A 1.9 kg brake weight must stay up while a solenoid has current, and drop when the current fails. Design the sliding bolt between them. One a year.

All positions are for the held state, along the bolt from the solenoid's pusher face; heights are from the pusher's axis.

- The pusher only pushes, and backs off by 8 mm when released. Seated, it holds 60 N.
- A guide slot 3.5 mm wide runs from 33 to 65 mm, from 5 mm below the axis to 5.4 mm above.
- The weight is a cylinder on a vertical rod. The lower edge of its side is at 66 mm, with a 1.5 mm chamfer. The bottom's rim, at 67.5 mm and 3 mm up, is to rest on the bolt.
- A return spring, 13 mm outside and 11 mm inside, bears on the slot's face at 33 mm. It gives 14 N when 29 mm long.
- It must let go every time, without oil.

The bolt must not depend on the spring alone, so the weight helps to push it out. Its rim rests on a 40° ramp and pushes back with up to 19 × tan 40° = 16 N. With the spring's 14 N that makes at most 30 N, half of what the seated solenoid holds.

A flat profile does the whole job, so it is laser-cut from 3 mm stainless 304, which does not rust in its slot. It has 0.25 mm of play on each side.

The body is 10 mm high and passes through the spring. At the tail a head 16 mm high and 4 mm long gives the spring its seat at 4 mm and the pusher its face. The bolt is 73 mm long. After the 8 mm stroke its tip is at 65 mm, 1 mm clear of the weight. The corners have 0.5 mm radii.

CAD program (FreeCAD, mm):

```python
"""Latch bolt. The weight's rim stands on its ramp.

Drawn held, with y up: the pusher's face is at x = -16 and its axis at y = 255.
"""

import math

import FreeCAD as App
import Part
from FreeCAD import Vector

Z_TRAY = 235
THIN = 3
THICK = 4
WEIGHT_AT = (85, -250)
WEIGHT_D = 70
WEIGHT_Z = 258
BOLT_X = (-16, 57)
BOLT_HEIGHT = 10
BOLT_HEAD = 4
BOLT_RAMP = 40
SOLENOID_SIZE = (66, 40, 32)
Z_LATCH = Z_TRAY + THICK + SOLENOID_SIZE[2] / 2


def tan(degrees):
    return math.tan(math.radians(degrees))


WEIGHT_EDGE = 1.5

(tail, tip), neck = BOLT_X, BOLT_X[0] + BOLT_HEAD
rim, low, high = WEIGHT_AT[0] - WEIGHT_D / 2 + WEIGHT_EDGE, Z_LATCH - BOLT_HEIGHT / 2, Z_LATCH + BOLT_HEIGHT / 2
ramp = [(tip, WEIGHT_Z - (tip - rim) * tan(BOLT_RAMP)), (rim - (high - WEIGHT_Z) / tan(BOLT_RAMP), high)]
corners = [(tail, low - 3), (neck, low - 3), (neck, low), (tip, low), *ramp, (neck, high), (neck, high + 3), (tail, high + 3)]
outline = Part.makePolygon([Vector(x, y, 0) for x, y in corners + corners[:1]])
part = Part.Face(outline).extrude(Vector(0, 0, THIN))
part = part.makeFillet(0.5, [e for e in part.Edges if e.BoundBox.ZLength > THIN / 2])

result = part
Part.show(result)
```
